- A brushless motor's three winding tails must meet its three supply leads somewhere that can be unsoldered at the bench. This piece is that place.
- It lies in an aluminium pocket 8 × 3.2 mm with round ends, 1.8 mm deep from the motor's mounting face.
- A ledge 0.5 mm wide runs round the pocket's floor, and the piece is glued to it. The tails come up through the opening inside it.
- Tails are 0.3 mm thick, the leads' bare ends about 0.4 mm. Each pair must join at one point.
- A solder joint is about 1.4 mm across and 0.6 mm high, and must stay below the mounting face.
- Current: up to 1.1 A a phase. The joints must not touch each other or the aluminium.
- The motor can reach 100 °C.
- 9,000 a year.

It has to insulate, take a soldering iron more than once and live at 100 °C. FR4 does all three, and small boards like this are drilled, plated and routed many to a panel.

The outline follows the pocket with 0.1 mm of play all round: 7.8 × 3 mm with round ends. At 0.8 mm thick it rests on the ledge with 1 mm of depth above it, so a 0.6 mm joint ends 0.4 mm below the mounting face.

Three plated holes of 0.8 mm lie in a row. Each takes a tail from behind and a lead from the front, 0.7 mm side by side, so one joint holds both. The pitch is 2.2 mm, which leaves 0.8 mm between joints 1.4 mm wide. On the front, the same 0.8 mm remains from a joint to the board's long edge. Behind, the aluminium is nearer: the ledge begins 1.1 mm from the row's centre line, so pads 1.4 mm wide clear it by 0.4 mm, or by 0.3 mm with the board pushed to one side. That is enough for the 15 V that the motor sees at most, but the back pads must be no wider.

The model, in CadQuery:

```python
"""Terminal board. Each plated hole takes the tail of one phase from behind and its lead from the front.

z = 0 is the back, which lies on the ledge 1.8 mm below the motor's mounting face; z runs toward that face.
"""

import cadquery as cq

LEAD_SLOT_L = 8
LEAD_SLOT_W = 3.2
TERMINAL_T = 0.8
TERMINAL_PLAY = 0.1
TERMINAL_PITCH = 2.2
TERMINAL_HOLE = 0.8
TERMINALS = [(k * TERMINAL_PITCH, 0) for k in (-1, 0, 1)]
TERMINAL_L, TERMINAL_W = LEAD_SLOT_L - 2 * TERMINAL_PLAY, LEAD_SLOT_W - 2 * TERMINAL_PLAY

board = (
    cq.Workplane("XY")
    .slot2D(TERMINAL_L, TERMINAL_W)
    .extrude(TERMINAL_T)
    .faces(">Z")
    .workplane(origin=(0, 0, TERMINAL_T))
    .pushPoints(TERMINALS)
    .hole(TERMINAL_HOLE)
)

result = board
```
